Three columns stand round a test capsule's body, and this piece closes the foot of each one and carries its long compression spring; six are needed a year, for indoor use. With heights from the table, the column tube (25 mm outside, 22 mm bore) starts at 138 mm, the 17 mm spring and a 10 mm guide rod with an M5 thread in its foot stand on a seat at 66 mm, and the body is a cylinder of 127.25 mm radius whose lower end is at 120 mm and whose axis lies 139 mm from the column's, with two M4 threads at 131 mm height, 21 mm either side of the column. The spring pushes down with up to 440 N, and folded poles, 21.4 mm across at their locks, hang 144 mm from the body's axis, 15° to either side.

The spring seat lies 72 mm below the tube, so the piece is a deep cup hung from the body. I mill its outline from 6061 from both ends, half its height each time, because a 10 mm cutter, which the fillets beside the ears need, would not reach down 81 mm. The pocket is open only at the top and 77 mm deep, so it is drilled from there, and a long 16 mm end mill brings it to size and cuts its floor flat.

An 18 mm pocket clears the spring by 0.5 mm a side and leaves at least 2.75 mm of wall toward the body. Its 9 mm floor is countersunk from below for the M5 screw that holds the guide rod. A 21.8 mm spigot, 5 mm high, centres the tube.

Two ears, hollowed to the 127.25 mm radius, take the M4 screws. They run the full height, so the same outline is cut from each end. At 52 mm overall width they clear the folded poles' locks by about 3.5 mm. The 440 N is 220 N of shear a screw. It also acts 13.5 mm outside the ears' seat at the screws, and the piece bears on the body's lower edge, 11 mm below them, so each screw is pulled with 440 × 13.5 / 11 / 2 = 270 N. An M4 screw carries both easily.

The part in build123d (millimetres):

```python
"""Leg, drawn about its column's axis: z = 0 is its underside, 57 mm above the table, and the body lies toward -x."""

import math
from build123d import *

CLEAR = {2.5: 2.9, 3: 3.4, 4: 4.5, 5: 5.5, 6: 6.6, 8: 9, 10: 11}
SUNK_HEAD = 2.24  # ISO 10642, times d
EDGE = 0.3
AFT_Z = 120
SLEEVE_R = 125
SHELL_PLAY = 0.25  # a side, for the girth and roundness of a welded shell; its seam is dressed flush inside
BAND_T, BAND_H = 2, 18
BAND_R = SLEEVE_R + SHELL_PLAY + BAND_T
UPRIGHT_R = 139
FOOT_SCREW_Z = 131
TUBE_Z = AFT_Z + BAND_H
FOOT_EAR = 130.5
EAR_PAST = 5
EAR_FILLET = 5.2
TUBE_WALL = 1.5
COLUMN_D, COLUMN_SCREWS = 25, 21
COLUMN_BORE = COLUMN_D - 2 * TUBE_WALL
SPIGOT_H = 5
LEG_Z, LEG_FLOOR, LEG_POCKET = 57, 9, 18
UP = (Align.CENTER, Align.CENTER, Align.MIN)
DOWN = (Align.CENTER, Align.CENTER, Align.MAX)
FLIP = Rot(180, 0, 0)


def around(angles, x=0, z=0, ys=(0,)):
    """Upright places at these angles, with x pointing outward."""
    return [Rot(0, 0, a) * Pos(x, y, z) for a in angles for y in ys]


def radial(angles, x, z, ys=(0,)):
    """Places whose z points outward."""
    return [p * Rot(0, 90, 0) for p in around(angles, x, z, ys)]


def pair(half):
    return -half, half


def through(places, d, depth):
    with Locations(*places):
        Cylinder(d / 2, depth, align=DOWN, mode=Mode.SUBTRACT)


def fitting_outline(d, seat, ear, screws):
    """A round boss with two ears, hollowed to lie on the body."""
    with BuildSketch() as outline:
        Circle(d / 2)
        with Locations((ear - UPRIGHT_R, 0)):
            Rectangle(d, 2 * (screws + EAR_PAST), align=(Align.MAX, Align.CENTER))
        fillet_x = ear - UPRIGHT_R + EAR_FILLET
        fillet_y = math.sqrt((d / 2 + EAR_FILLET) ** 2 - fillet_x ** 2)
        Polygon((0, 0), (fillet_x, fillet_y), (-d, fillet_y), (-d, -fillet_y), (fillet_x, -fillet_y), align=None)
        with Locations(*[(fillet_x, y) for y in pair(fillet_y)]):
            Circle(EAR_FILLET, mode=Mode.SUBTRACT)
        with Locations((-UPRIGHT_R, 0)):
            Circle(seat, mode=Mode.SUBTRACT)
    return outline.sketch


def ear_holes(ear, screws, z):
    return radial([0], ear - UPRIGHT_R, z, pair(screws))


LEG_OUTLINE = (COLUMN_D, BAND_R, FOOT_EAR, COLUMN_SCREWS)
LEG_H, EAR_DEPTH = TUBE_Z - LEG_Z, 10
LEG_SPIGOT = COLUMN_BORE - 0.2
LEG_EARS = ear_holes(FOOT_EAR, COLUMN_SCREWS, FOOT_SCREW_Z - LEG_Z)


def lead_in(part, z, size=EDGE):
    """Chamfers the whole circles at this height."""
    chamfer([e for e in part.edges().filter_by(GeomType.CIRCLE) if e.is_closed and abs(e.arc_center.Z - z) < 0.01], size)


with BuildPart() as leg:
    extrude(fitting_outline(*LEG_OUTLINE), LEG_H)
    Cylinder(LEG_SPIGOT / 2, LEG_H + SPIGOT_H, align=UP)
    through([(0, 0, LEG_H + SPIGOT_H)], LEG_POCKET, LEG_H + SPIGOT_H - LEG_FLOOR)
    lead_in(leg, LEG_H + SPIGOT_H)
    with Locations(FLIP):
        CounterSinkHole(CLEAR[5] / 2, SUNK_HEAD * 5 / 2, LEG_FLOOR, 90)
    through(LEG_EARS, CLEAR[4], EAR_DEPTH)

result = leg.part
```
